Near each end of a 5 m axis, a travelling inductive sensor must find metal and open its limit line. This part is the target, fixed to the side of a steel beam. Take the trip point on the sensor's line as datum, with x toward the beam's end.

- The sensor is 8 mm across. Its face travels 7.5 mm in front of the beam and detects any metal within 3 mm.
- It must switch at x = 0, and stay switched over the 6 mm that remain before the buffer stops the axis.
- The beam has M4 threads, 9 mm deep, at x = 30 and 210.
- The flat face reaches 15 mm above the sensor's line. A belt clamp begins 12.5 mm below it. The beam runs on to at least x = 275.
- Nothing may project toward the sensor.
- Dry room; 80 a year.

The beam is steel too, so the target has to differ from it by distance. A 6 mm bar leaves 1.5 mm to the sensor, half its 3 mm range, while the bare beam stays out of range at 7.5 mm.

Plain S235, laser-cut and zinc-plated, gives the sensor a good target. The square end at x = 0 is the switching edge. The 20 mm width leaves 6 mm above and below the 8 mm sensor for height errors, and clears the belt clamp by 2.5 mm.

Two M4 countersunk screws, 180 mm apart, keep their heads below the face. The bar is 240 mm long. It is symmetrical, so the same piece serves both ends of the axis.

The model, in build123d:

```python
"""Limit flag, drawn about its middle, with its back on z = 0 and its face toward +z. The switching edge, x = 0 in the brief, is at x = -120 here."""

from functools import cache
from build123d import *

UP = (0, 0, 1)
SIDES = (-1, 1)
CLEAR = {3: 3.4, 4: 4.5, 5: 5.5, 6: 6.6, 8: 9, 10: 11, 12: 13.5, 16: 17.5}
FLAG_L = 240
FLAG_W = 20
FLAG_T = 6
FLAG_PITCH = 180


def spots(way, points):
    """Places on a face that looks toward way: each has its z out of the face."""
    return [Plane(point, z_dir=way).location for point in points]


def level(z, points, way=UP):
    return spots(way, [(x, y, z) for x, y in points])


def pair(pitch):
    return [s * pitch / 2 for s in SIDES]


def polygon(points, radius=0, plane=Plane.XY):
    """A sketch through these corners, rounded to radius."""
    turn = sum(a[0] * b[1] - a[1] * b[0] for a, b in zip(points, [*points[1:], points[0]]))
    with BuildSketch(plane) as sketch:
        Polygon(*(points if turn > 0 else points[::-1]), align=None)
        if radius:
            fillet(sketch.vertices(), radius)
    return sketch.sketch


def rectangle(x0, x1, y0, y1, radius=0, plane=Plane.XY):
    return polygon([(x0, y0), (x1, y0), (x1, y1), (x0, y1)], radius, plane)


def block(x0, x1, y0, y1, z0, z1, radius=0, mode=Mode.ADD):
    extrude(rectangle(x0, x1, y0, y1, radius, Plane.XY.offset(z0)), z1 - z0, dir=UP, mode=mode)


def turned(profile, mode=Mode.ADD):
    """A profile of (diameter, z), revolved about z."""
    revolve(polygon([(d / 2, z) for d, z in profile], plane=Plane.XZ), Axis.Z, mode=mode)


@cache
def cutter(*profile):
    with BuildPart() as tool:
        turned([(0, profile[0][1]), *profile])
    return tool.part


def cut(places, *profile):
    with Locations(*places):
        add(cutter(*profile), mode=Mode.SUBTRACT)


def sink(places, d, depth):
    """Countersunk holes for ISO 10642 screws."""
    cut(places, (2.24 * d, 0), (CLEAR[d], (CLEAR[d] - 2.24 * d) / 2), (CLEAR[d], -depth), (0, -depth))


@cache
def flag(length, width, pitch):
    with BuildPart() as bar:
        block(*pair(length), *pair(width), 0, FLAG_T)
        sink(level(FLAG_T, [(x, 0) for x in pair(pitch)]), 4, FLAG_T)
    return bar.part


result = flag(FLAG_L, FLAG_W, FLAG_PITCH)
```
